At the service end of a mains power module, 50,000 of these a year hold the fans and the mains fittings. Measured from the case's centre plane and underside, the side walls' inner faces are at x ±51.4 and the floor's top, from x −43 on, at z 1. Left of that a step lifts the floor's top to z 5.5. The cover's underside is at z 75.7, and a bonding spring needs a 0.4 mm gap beneath it. The outer face lies 285 mm from the front.

M3 screws come through the sides 278 mm from the front, at z 34 and 67, and through the floor at x −33 and 38. Two fans in line are 70 mm square with holes on a 61.5 square and a 67 bore. The inlet needs a cut-out of 20 × 27.5 and has a 24 × 31 flange; the switch needs 19.2 × 12.9, the lamp 4.1.

A handle's catch enters at x −39, z 65: a 0.4 mm upright leaf with a neck 5 high and a head 11 high. It swings in from above and must let go when pushed 1.6 mm to the left.

The width decides the layout. A 70 mm fan centred at x 12.5 ends at x −22.5, and the inlet's cut-out, centred at x −34, ends at x −24. Lamp and switch stand above the inlet in the same column.

I use 1.0 mm galvanised DX51D from a progressive die. Flanges on both sides and below run forward to 272 mm and carry six clinch nuts, so all screws go in from outside. The top edge is at z 75.3, which leaves the spring its gap.

The fan grille is pierced in the panel itself: hexagons of 5 at a pitch of 6, with webs as wide as the sheet is thick, 69% open.

The catch gets a keyhole. Its left part is 15 high and passes the head. Its right part is 6.6 high, so the neck fits and the 11 mm head holds. The edge between them lies 1.6 mm left of the leaf's right face. A chamfer of 1 × 2 on the lower ledge guides the head as it comes down.

The model, in FreeCAD:

```python
"""Panel."""

import FreeCAD as App
import Part
from FreeCAD import Vector
from math import cos, hypot, radians, sin

HALF, LENGTH, HEIGHT = 51.4, 285, 76.5          # half the inside width
SHEET, COVER_T = 1.0, 0.8                       # each sheet bends on a radius of its own thickness
STEP_X = -44
SEAM = 0.4
M3_CLEAR = 3.4
CLINCH_D = 4.2
PANEL_SCREWS = [(278, z) for z in (34, 67)]      # y, z
FLOOR_SCREWS = [(x, 278) for x in (-33, 38)]
EAR_Z = 6.7
PANEL_Y, PANEL_TOP, FLANGE_Y, FLANGE_Z = LENGTH - SHEET, HEIGHT - COVER_T - SEAM, 272, (EAR_Z, 74)
FAN_HOLES = 61.5
FAN_X = 12.5
FAN_Z = 39.5
FAN_BORE = 67
GRILLE_AF, GRILLE_PITCH = 5, 6
COLUMN_X, INLET_Z, LAMP_Z, SWITCH_Z = -34, 22.5, 40.7, 51
INLET_HOLE, SWITCH_HOLE, LAMP_D = (20, 27.5), (19.2, 12.9), 4
GRIP_Z = 65
CATCH_T = 0.4
CATCH_X = -39
HEAD_W = 11
NECK_W = 5
BITE = 1.6
LEAD_IN = (1, 2)                                 # on the keyhole's lower ledge, where the head comes down


def row(count, pitch, x=0, y=0):
    """Points along y, centred on x, y."""
    return [(x, y + (i - (count - 1) / 2) * pitch) for i in range(count)]


def block(xs, ys, zs):
    """A box between two values on each axis."""
    size = [b - a for a, b in (xs, ys, zs)]
    return Part.makeBox(*size, Vector(xs[0], ys[0], zs[0]))


def rounded(shape, radius, chosen):
    """The shape with a fillet on each edge whose centre is chosen."""
    return shape.makeFillet(radius, [e for e in shape.Edges if chosen(e.CenterOfMass)])


def opening(width, height, x, z):
    """A cutter for a rounded rectangle through the panel, centred on x, z."""
    cutter = block((x - width / 2, x + width / 2), (PANEL_Y, LENGTH), (z - height / 2, z + height / 2))
    return rounded(cutter, 0.5, lambda c: abs(c.y - (LENGTH - SHEET / 2)) < 0.1)


def prism(points):
    """A cutter through the panel from the corners of its outline, given as x, z."""
    corners = [Vector(x, PANEL_Y, z) for x, z in points]
    return Part.Face(Part.makePolygon(corners + corners[:1])).extrude(Vector(0, SHEET, 0))


def drill(diameter, x, z):
    """A cutter for a round hole through the panel."""
    return Part.makeCylinder(diameter / 2, SHEET, Vector(x, PANEL_Y, z), Vector(0, 1, 0))


FAN_SCREWS = [(FAN_X + a * FAN_HOLES / 2, FAN_Z + b * FAN_HOLES / 2) for a in (1, -1) for b in (1, -1)]

t = SHEET
flat = HALF - 3 * t
cells = [p for i in range(-6, 7) for p in row(13 - i % 2, GRILLE_PITCH, i * GRILLE_PITCH * cos(radians(30)))]  # z, x

# floor flange
floor_x = (STEP_X + 2.5, flat)


def floor_bend(c):
    """The lower edge at the panel."""
    return c.y > PANEL_Y - t and c.z < 3 * t


floor = rounded(block(floor_x, (FLANGE_Y, LENGTH), (t, EAR_Z)), 2 * t, floor_bend).cut(
    rounded(block(floor_x, (FLANGE_Y, PANEL_Y), (2 * t, EAR_Z)), t, floor_bend)
)


# panel with its side flanges
def side_bends(c):
    """The two upright edges at the panel."""
    return c.y > PANEL_Y - t and abs(c.x) > t


sides = rounded(block((-HALF, HALF), (FLANGE_Y, LENGTH), FLANGE_Z), 2 * t, side_bends).cut(
    rounded(block((t - HALF, HALF - t), (FLANGE_Y, PANEL_Y), FLANGE_Z), t, side_bends)
)
panel = sides.fuse(block((-flat, flat), (PANEL_Y, LENGTH), (EAR_Z, PANEL_TOP))).fuse(floor).removeSplitter()

# fan grille and screws
corner_r = GRILLE_AF / cos(radians(30)) / 2
hexagon = [(corner_r * sin(radians(60 * i)), corner_r * cos(radians(60 * i))) for i in range(6)]  # x, z
grille = [
    prism([(FAN_X + a + x, FAN_Z + b + z) for x, z in hexagon])
    for b, a in cells
    if hypot(a, b) < FAN_BORE / 2 - 1
]
panel = panel.cut(grille)
panel = panel.cut([drill(M3_CLEAR, x, z) for x, z in FAN_SCREWS])
panel = panel.cut(drill(LAMP_D + 0.1, COLUMN_X, LAMP_Z))

# inlet and switch
for z, size in ((INLET_Z, INLET_HOLE), (SWITCH_Z, SWITCH_HOLE)):
    panel = panel.cut(opening(*size, COLUMN_X, z))

# keyhole: the catch's head passes left, its neck rests right
key_x, ledge_z = CATCH_X + CATCH_T / 2 - BITE, GRIP_Z - NECK_W / 2 - 0.8
lead_in = prism([(key_x, ledge_z), (key_x, ledge_z - LEAD_IN[1]), (key_x + LEAD_IN[0], ledge_z)])
panel = (
    panel.cut(opening(2 * BITE + 2, NECK_W + 1.6, key_x, GRIP_Z))
    .cut(opening(6, HEAD_W + 4, key_x - 3, GRIP_Z + 1.2))
    .cut(lead_in)
)

# clinch nut holes in the side flanges and the floor flange
for y, z in PANEL_SCREWS:
    panel = panel.cut(Part.makeCylinder(CLINCH_D / 2, 2 * HALF, Vector(-HALF, y, z), Vector(1, 0, 0)))
for x, y in FLOOR_SCREWS:
    panel = panel.cut(Part.makeCylinder(CLINCH_D / 2, t, Vector(x, y, t)))

result = panel.removeSplitter()
Part.show(result)
```
